- Front of a steel box with mains parts; users reach the controller, terminals and supply plug on it. 3,000 are needed a year.
- Datum: x from the case's middle, z upwards, front face at y 2.4. The box behind spans x 40 to 211, z 500 to 745. A lip of the case fills the same plane from x 209.5.
- Foam on a front panel seals round its edge.
- M4 screws pass through from the panel to the box at x 48.5, 202.5, z 527.5, 672.5. With the panel off, the lid must still stay on, by M3 at the same x, z 600.
- Controller: snaps into 71 x 29, centre (128.5, 670).
- Terminal block 47.2 x 15, centre (106, 549.5), on a board behind held by M3 at x 83, 129, z 510.5, 588.5.
- Supply header: body 17.6 x 12.6, centre (164.5, 551), M3 at x 151.3, 177.7, z 555.
- Plugging pushes with about 20 N. Earth lug on the back, M4, at (160, 722).

The foam needs a flat face and the case's lip leaves no room for a fold, so the lid is a flat plate. It ends at x 208.5, 1 mm short of the lip. Without folded edges it relies on thickness against the push of plug and keys: 1.2 mm galvanised steel is 1.7 times as stiff as 1.0.

It is punched and powder coated, with the earth stud's seat left bare. The three windows are 71 x 29 for the controller, 48 x 16 for the terminals and 18.2 x 13.2 for the header, the last two a little larger than what passes through.

The panel's four M4 screws clamp the lid, but they come out with the panel. Two countersunk M3 screws at z 600 then keep the mains covered, and their flush heads leave the foam flat. Standoffs, nuts and the earth stud are pressed in first, so the lid is fitted out as a unit before it closes the box.

CAD program (CadQuery, mm):

```python
"""Box lid."""

import cadquery as cq

M4_HOLE = 4.5
M3_NUT_HOLE = 4.2
FRONT = 2.4
LID_SINK = (3.9, 5.5)
CONTROLLER_AT = (128.5, 670)
BOX_LEFT = 40
BOX_BOTTOM = 500
BOX_TOP = 745
LID, LID_RIGHT = 1.2, 208.5
LID_SCREW_X, LID_SCREW_Z, LID_KEEPER_Z = (48.5, 202.5), (527.5, 672.5), 600
BOARD_INSET = 5
LID_EARTH_AT = (160, 722)
CUTOUT = (71, 29)
SIGNAL_AT = (106, 549.5)
SIGNAL_WINDOW = (48, 16)
TERMINAL_BOARD = (56, 88)
SUPPLY_PLUG_AT = (164.5, 551)
HEADER_SCREW = (13.2, 4)
HEADER_WINDOW = (18.2, 13.2)

PANEL_SCREWS = [(x, z) for x in LID_SCREW_X for z in LID_SCREW_Z]
LID_SCREWS = [(x, LID_KEEPER_Z) for x in LID_SCREW_X]
TERMINAL_BOARD_HOLES = [
    (SIGNAL_AT[0] + u * (TERMINAL_BOARD[0] / 2 - BOARD_INSET), SIGNAL_AT[1] + v * (TERMINAL_BOARD[1] / 2 - BOARD_INSET))
    for u in (-1, 1)
    for v in (-1, 1)
]
HEADER_HOLES = [(SUPPLY_PLUG_AT[0] + s * HEADER_SCREW[0], SUPPLY_PLUG_AT[1] + HEADER_SCREW[1]) for s in (-1, 1)]

lid = (
    cq.Workplane("XZ", origin=(0, FRONT, 0))
    .moveTo((BOX_LEFT + LID_RIGHT) / 2, (BOX_BOTTOM + BOX_TOP) / 2)
    .rect(LID_RIGHT - BOX_LEFT, BOX_TOP - BOX_BOTTOM)
    .moveTo(*CONTROLLER_AT)
    .rect(*CUTOUT)
    .moveTo(*SIGNAL_AT)
    .rect(*SIGNAL_WINDOW)
    .moveTo(*SUPPLY_PLUG_AT)
    .rect(*HEADER_WINDOW)
    .extrude(-LID)
    .pushPoints(PANEL_SCREWS)
    .hole(M4_HOLE)
    .pushPoints(HEADER_HOLES + TERMINAL_BOARD_HOLES)
    .hole(M3_NUT_HOLE)
    .pushPoints([LID_EARTH_AT])
    .hole(4)
    .pushPoints(LID_SCREWS)
    .cskHole(*LID_SINK, 90)
)

result = lid
```
